The shaft on which a vacuum lifter's pad head turns. It also brings two air lines to the head. Datum: the head's rear seat; distances run backward.

- Head: 40 mm bore with a 20 mm pilot, six M8 threads on a 70 mm circle, and a 4 mm dowel on the same circle. Its front face is 35.8 mm ahead of the datum.
- Two taper roller bearings, 40 mm bore, at 28.4 to 47.4 and 77.4 to 96.4 mm. The rear one is set by an M40 x 1.5 lock nut over an 11 mm sleeve.
- Shaft seal for 50 mm, at 18.4 to 26.4 mm.
- Rotary union on the end face at 120.4 mm: air holes 23 mm apart, two 4 mm dowels 26 mm apart square to them, M6 in the middle.
- Hose fittings G1/8 at the front, one for each line.
- A 3.53 kN pane hangs 95.6 mm ahead of the datum and up to 100 mm off the axis, at any tilt from upright to flat. Driving torque bypasses the shaft.
- 60 a year.

Bending sizes this shaft. From the front bearing's shoulder the pane is 95.6 + 28.4 = 124 mm ahead and 100 mm aside, so at the worst tilt its lever is 159 mm and it bends the shaft with 563 N m. On 40 mm, less the two air passages, that is 103 MPa. S355 carries it without heat treatment. The shaft bends most at the front bearing's shoulder, and a fatigue crack could start there in a sharp inner corner. So that corner has a radius of 0.8 mm, which the bearing's own 1 mm corner clears.

It is turned, with both bearing seats, seal track and flange cut in one holding so that they run true. Behind the 88 x 8 mm flange the shaft is 50 mm, which serves as seal track and as the bearing's shoulder. The front seat is a tighter fit than the rear one, whose bearing must still move when the nut sets it. A groove ends the M40 thread under the sleeve.

The spigot runs through the head to its front face, so the hose fittings screw straight into the shaft. Each passage is drilled from both ends, 8.8 mm from the front and 8 from the rear, and the two overlap by about 3 mm. One drill right through 156 mm would wander more.

The part in CadQuery (millimetres):

```python
"""Spindle. Screwed to the finished head, so that no weld comes near its seats.
z = 0 lies 36.4 mm behind the head's rear seat, and z runs forward, toward the head."""

import math
import cadquery as cq

SHEET = 3.04
RIM_PLATE = 25.4
G8 = 9.728
G4 = 13.157
SEAT_FIT = 0.01
LIGHT_FIT = 0.008
CLEAR = {4: 4.5, 5: 5.5, 6: 6.6, 8: 9, 10: 11}  # clearance holes, ISO 273
TAP_DRILL = {4: 3.3, 6: 5, 8: 6.8, 10: 8.5, 12: 10.2, G8: 8.8, G4: 11.8}
HUB_WEB = (-11, -41)
HUB_BEARING = dict(bore=40, od=68, t=19, cup=14.5, roller=6.6, n=22, angle=13.856, lean=12.358, apex=-114.304, s=126.157)  # 32008
SPINDLE_BOSS, SPINDLE_BACK, SPINDLE_THREAD = 50, -84, 15
FLANGE_D, FLANGE_T, FLANGE_PCD, FLANGE_SCREWS, SPIGOT_D = 88, 8, 70, 6, 40
PASSAGE_R, PASSAGE_D, PASSAGE_DEPTH = 11.5, 8, 78
DOWEL, DOWEL_L, DOWEL_R = 4, 12, 13
RIM_BACK = 11
ARM_H = 31.75
GEAR_SEAT, SEAT_PROUD = RIM_BACK + RIM_PLATE, 1  # the head's rear seat, which stands 1 mm proud of the head's arms
ARM_BACK = GEAR_SEAT + SEAT_PROUD
ARM_FRONT = ARM_BACK + ARM_H
SPINDLE_FRONT = ARM_FRONT + SHEET


def polar(r, angle):
    return r * math.cos(math.radians(angle)), r * math.sin(math.radians(angle))


def turned(points):
    """A round piece from half its section, as (radius, height)."""
    return cq.Workplane("XZ").polyline(points).close().revolve(360, (0, 0, 0), (0, 1, 0))


def blind(d, depth):
    """Section of a drilled hole that starts at z = 0 and ends in a 140 degree point."""
    return [(d / 2, -depth), (0, -depth - d / 2 * math.tan(math.radians(20)))]


def drilled(d, depth, thread=0, thread_depth=0):
    """The room of a blind hole along -z, tapped at its mouth if a thread is given."""
    mouth = [(thread / 2, 0), (thread / 2, -thread_depth), (d / 2, -thread_depth)] if thread else [(d / 2, 0)]
    return turned([(0, 0), *mouth, *blind(d, depth)])


def relief(d, z, width):
    """The room of a groove down to diameter d, from z upward."""
    return cq.Workplane("XY", origin=(0, 0, z)).circle(d / 2 + 20).circle(d / 2).extrude(width)


SPINDLE_SEATS = (HUB_WEB[1] - HUB_BEARING["t"], HUB_WEB[0] + HUB_BEARING["t"])
SPINDLE_R = HUB_BEARING["bore"] / 2
SPINDLE_RELIEF = (37.8, SPINDLE_BACK + SPINDLE_THREAD, 3.15)
FLANGE_BACK, SPIGOT_R = GEAR_SEAT - FLANGE_T, SPIGOT_D / 2 - 0.01
SPINDLE_OUTSIDE = [(SPINDLE_R - 1.2, SPINDLE_BACK), (SPINDLE_R + LIGHT_FIT, SPINDLE_BACK + 1.2), (SPINDLE_R + LIGHT_FIT, HUB_WEB[0] - 2), (SPINDLE_R + SEAT_FIT, HUB_WEB[0] - 1), (SPINDLE_R + SEAT_FIT, SPINDLE_SEATS[1]),
                   (SPINDLE_BOSS / 2 - 1, SPINDLE_SEATS[1]), (SPINDLE_BOSS / 2, SPINDLE_SEATS[1] + 2), (SPINDLE_BOSS / 2, FLANGE_BACK - 1.5), (SPINDLE_BOSS / 2 + 1.5, FLANGE_BACK),
                   (FLANGE_D / 2 - 0.5, FLANGE_BACK), (FLANGE_D / 2, FLANGE_BACK + 0.5), (FLANGE_D / 2, GEAR_SEAT)]
SPINDLE_SPIGOT = [(SPIGOT_R, GEAR_SEAT), (SPIGOT_R, SPINDLE_FRONT - 1), (SPIGOT_R - 1, SPINDLE_FRONT)]
SPINDLE_PORT_TAP, SPINDLE_SCREW_TAP = 11, 18
FLANGE_HOLES = [polar(FLANGE_PCD / 2, 360 * (k + 0.5) / FLANGE_SCREWS) for k in range(FLANGE_SCREWS)]

spindle = turned([(0, SPINDLE_BACK), *SPINDLE_OUTSIDE, *SPINDLE_SPIGOT, (0, SPINDLE_FRONT)])
spindle = (
    spindle.edges("%CIRCLE")
    .filter(lambda e: abs(e.radius() - SPINDLE_R - SEAT_FIT) < 1e-4 and abs(e.Center().z - SPINDLE_SEATS[1]) < 1e-4)
    .fillet(0.8)  # rounded against fatigue; the bearing's own corner is 1
)

flange = cq.Workplane("XY", origin=(0, 0, FLANGE_BACK))
spindle = (
    spindle.cut(flange.pushPoints(FLANGE_HOLES).circle(CLEAR[8] / 2).extrude(FLANGE_T))
    .cut(flange.center(FLANGE_PCD / 2, 0).circle((DOWEL + 0.1) / 2).extrude(FLANGE_T))
    .cut(relief(*SPINDLE_RELIEF))
)

port = drilled(TAP_DRILL[G8], PASSAGE_DEPTH + 3, G8, SPINDLE_PORT_TAP)
for side in (-1, 1):  # one passage for each circuit
    spindle = spindle.cut(port.translate((0, side * PASSAGE_R, SPINDLE_FRONT)))

back = cq.Workplane("XY", origin=(0, 0, SPINDLE_BACK))
spindle = spindle.cut(
    back.pushPoints([(0, -PASSAGE_R), (0, PASSAGE_R)]).circle(PASSAGE_D / 2).extrude(PASSAGE_DEPTH)
)
dowel_hole = drilled(DOWEL, DOWEL_L / 2 + 1).rotate((0, 0, 0), (1, 0, 0), 180)
for side in (-1, 1):
    spindle = spindle.cut(dowel_hole.translate((side * DOWEL_R, 0, SPINDLE_BACK)))
screw_hole = drilled(TAP_DRILL[6], SPINDLE_SCREW_TAP + 3, 6, SPINDLE_SCREW_TAP).rotate((0, 0, 0), (1, 0, 0), 180)
spindle = spindle.cut(screw_hole.translate((0, 0, SPINDLE_BACK)))

result = spindle
```
